A 3.4 kg caged drone needs one part to carry it by hand and to meet the ceiling before anything else does. Across the aircraft (x) and up from the ground (z), it mounts on two flat faces in one upright plane: a belly tab with two 3.4 mm holes at x = ±4.5, z = 8 mm, and a lug on the roof with two M3 threads at x = 0, z = 138.5 and 149.5. The belly is at z = 16. On the left, a lane 51 mm wide between the rotor guards is free from belly to roof. The tallest neighbour reaches z = 218, and the aircraft may be 300 mm high. Reckon with 100 N when it is snatched up.

Both mounts lie in one plane, so a flat plate can do the whole job. It runs left under the belly, rises through the free lane and arches over the roof at z = 262, 44 mm above the tallest neighbour. A 14 mm strut drops from the arch to the roof lug; the right end is free.

I take 3 mm 7075, with a top bar 12 mm high. For a hand 60 mm from the strut, with the left leg's help ignored, the stress is 100 N × 60 mm / 72 mm³ = 83 MPa, far below yield.

The blank is laser-cut. Both faces then get a 0.3 mm chamfer, because a hand closes on these edges. Large curves let the arch slide along a ceiling. The belly holes are tapped M3 in the plate itself, so no nuts hang under the aircraft.

The part in build123d (millimetres):

```python
"""Side loop. Carrying handle and ceiling bumper; x across the aircraft, y up."""

from build123d import *

M3_CLEAR = 3.4
LONG_SPACER = 20
PLATE_T = 3
CAGE_T = 2
RING_Z = 60
POST_LENGTH = 42
RING_TOP = RING_Z + CAGE_T
GUARD_Z = RING_TOP + POST_LENGTH
GUARD_TOP = GUARD_Z + CAGE_T
TAB_HOLE_Z = 8
TAB_HOLE_SPAN = 9
UPPER_DECK_T = 2.5
DECK_TOP = GUARD_TOP + UPPER_DECK_T
COVER_ROOF = 3
COVER_TOP = DECK_TOP + LONG_SPACER + COVER_ROOF
LOOP_W = 12
LOOP_CHAMFER = 0.3
HEIGHT = 262
LOOP_OUTSIDE = [(16, 3), (-106, 3), (-173, 90), (-184, 195), (-150, 240), (-70, HEIGHT), (40, HEIGHT), (105, 245), (146, 216)]
LOOP_INSIDE = [(139, 207), (100, 234), (38, HEIGHT - LOOP_W), (-68, HEIGHT - LOOP_W), (-141, 229), (-166, 188), (-159, 97), (-101, 14), (16, 14)]
LOOP_STRUT_W = 14
LOOP_LUG_HOLES = (7, 18)


def pair(*points):
    """Each point and its mirror image across the middle, left first."""
    return [(side * x, y) for x, y in points for side in (-1, 1)]


def outline(points):
    """A face within these corners, whichever way they run."""
    area = sum(a[0] * b[1] - b[0] * a[1] for a, b in zip(points, [*points[1:], points[0]]))
    return Face(Wire.make_polygon(points if area > 0 else points[::-1]))


def corners(sketch, hollow):
    """The sharp corners of a sketch: the hollow or the pointed ones."""
    face, found = sketch.sketch_local.face(), []
    for vertex in face.vertices():
        here = Vector(vertex)
        ways = [e.tangent_at(end) * (1 - 2 * end) for e in face.edges() for end in (0, 1) if (e.position_at(end) - here).length < 1e-4]
        if len(ways) == 2 and ways[0].dot(ways[1]) > -0.99 and face.is_inside(here + (ways[0] + ways[1]).normalized() * 0.1) != hollow:
            found.append(vertex)
    return found


LOOP_THREADS, STRUT_HOLES = pair((TAB_HOLE_SPAN / 2, TAB_HOLE_Z)), [(0, COVER_TOP + z) for z in LOOP_LUG_HOLES]

with BuildPart() as loop:
    with BuildSketch() as plan:
        add(outline([*LOOP_OUTSIDE, *LOOP_INSIDE]))
        with Locations((0, COVER_TOP + 1)):
            Rectangle(LOOP_STRUT_W, HEIGHT - LOOP_W / 2 - COVER_TOP, align=(Align.CENTER, Align.MIN))
        fillet([v for v in plan.vertices() if (round(v.X), round(v.Y)) in LOOP_OUTSIDE[3:-1] + LOOP_INSIDE[1:6]], 60)
        fillet(corners(plan, hollow=True), 15)
        fillet(corners(plan, hollow=False), 2)
    extrude(amount=PLATE_T)
    chamfer(loop.edges().filter_by(Plane.XY), LOOP_CHAMFER)  # the hand closes on these edges
    with Locations(*LOOP_THREADS):
        Hole(1.5)  # M3
    with Locations(*STRUT_HOLES):
        Hole(M3_CLEAR / 2)

result = loop.part
```
